A blade of a pair of pinking shears turns under a stack of disc springs, and this part takes the rubbing between them so that no torque reaches the nut that sets the springs. It sits on a 5.95 mm bolt journal with two flats 4.5 mm apart, bears on a hardened steel blade whose 6 mm hole has a 0.3 mm chamfer and whose face curves away from 5.8 mm to one side of the hole's centre, and carries the springs' 12.5 mm outer rim with 250 N. The blade swings through 46° at each stroke with little oil, and 100,000 pieces are needed a year.

To keep torque from the nut, the washer has to turn with the bolt. Its hole therefore copies the bolt's section, with 0.05 mm of play all round: 6.05 mm across the round and 4.6 mm across the flats. A punch makes that shape as easily as a circle.

The outside is 13 mm, just over the springs' rim. On the blade, the flat bearing area outside the chamfer is about 96 mm², so the pressure is 250 / 96 = 2.6 MPa.

Phosphor bronze runs well against hardened steel when oil is scarce, and it does not rust. The washer is pierced and blanked from 0.8 mm strip in one stroke, which keeps hole and rim concentric, then tumbled to remove the burr that would score the blade.

The model, in FreeCAD:

```python
"""Washer."""

import FreeCAD as App
import Part
from FreeCAD import Vector

PIVOT_D = 6  # H7
HEAD_D = 13
JOURNAL_D = PIVOT_D - 0.05
FLATS = 4.5
WASHER_THICK, WASHER_PLAY = 0.8, 0.05  # turns with the bolt, so that springs and nut never rub

width = FLATS + 2 * WASHER_PLAY
bore = Part.makeCylinder(JOURNAL_D / 2 + WASHER_PLAY, WASHER_THICK).common(
    Part.makeBox(width, HEAD_D, WASHER_THICK, Vector(-width / 2, -HEAD_D / 2, 0))
)

washer = Part.makeCylinder(HEAD_D / 2, WASHER_THICK).cut(bore)

result = washer
Part.show(result)
```
